A small plastic cable outlet is screwed to a flat plastic seat on a motor, and signal wires pass through the joint. Seal it to IP65. Datum: the centre of the outlet's foot.
- The underside of the outlet has a recess of 9.2 x 14.8 mm, 1.1 mm deep, with 2.3 mm corners. Inside it the outlet is open over 5.4 x 9.4 mm.
- The seat has an opening of 5.5 x 9.5 mm, shifted 1.3 mm along the long side.
- Four M1.6 screws at ±3.7 and ±8.6 mm pull the two faces together, so the force to squeeze the seal must stay small.
- Temperature up to 95 °C, with some oil mist.
- Quantity: 20,000 a year.

Small screws in plastic can't flatten a broad flat gasket, so this is a narrow bead. It is 1.2 mm wide and 1.4 mm high. The recess takes 1.1 mm, and the other 0.3 mm, about a fifth, is squeeze. Once the faces meet, further tightening adds nothing.

The top edges are rounded by 0.55 mm. The bead therefore touches on a narrow crown first and needs little force to start sealing.

Its opening is 6.4 x 12 mm, so the shifted hole in the seat reaches just to its inner edge. The outside leaves 0.2 mm to the recess wall for the rubber to spread. NBR stands the oil and 95 °C. A band this narrow would distort under a cutting die and could not have its rounded top, so it is compression-moulded.

CAD program (OpenSCAD, mm):

```openscad
// Encoder gasket.

$fn = 96;

GASKET_T = 1.4;
GASKET_W = 1.2;
GASKET_R = 0.9;
GASKET_BEAD_R = 0.55;
ENCODER_GASKET = [6.4, 12];

eps = 0.01;
opening = ENCODER_GASKET;
corner = [opening[0] / 2 - GASKET_R, opening[1] / 2 - GASKET_R];

function arc(center, r, from, to, steps = 24) =
    [for (i = [0:steps])
        let (a = from + (to - from) * i / steps)
        center + r * [cos(a), sin(a)]];

module at_corners() {
    for (x = [-1, 1], y = [-1, 1])
        translate([x * corner[0], y * corner[1], 0])
            children();
}

// Half section with a rounded top edge
module rounded_profile(r) {
    polygon(concat(
        [[0, 0], [r, 0]],
        arc([r - GASKET_BEAD_R, GASKET_T - GASKET_BEAD_R], GASKET_BEAD_R, 0, 90),
        [[0, GASKET_T]]
    ));
}

// Half section of the opening, flared over the bead
module flared_profile(r) {
    polygon(concat(
        [[0, -eps], [r, -eps]],
        arc([r + GASKET_BEAD_R, GASKET_T - GASKET_BEAD_R], GASKET_BEAD_R, 180, 90),
        [[r + GASKET_BEAD_R, GASKET_T + eps], [0, GASKET_T + eps]]
    ));
}

module flared_bar(width, length) {
    rotate([90, 0, 0])
        linear_extrude(length, center = true)
            union() {
                flared_profile(width / 2);
                mirror([1, 0]) flared_profile(width / 2);
            }
}

module outer_body() {
    hull()
        at_corners()
            rotate_extrude()
                rounded_profile(GASKET_R + GASKET_W);
}

module inner_opening() {
    at_corners()
        rotate_extrude()
            flared_profile(GASKET_R);
    flared_bar(opening[0], 2 * corner[1]);
    rotate([0, 0, 90])
        flared_bar(opening[1], 2 * corner[0]);
}

difference() {
    outer_body();
    inner_opening();
}
```
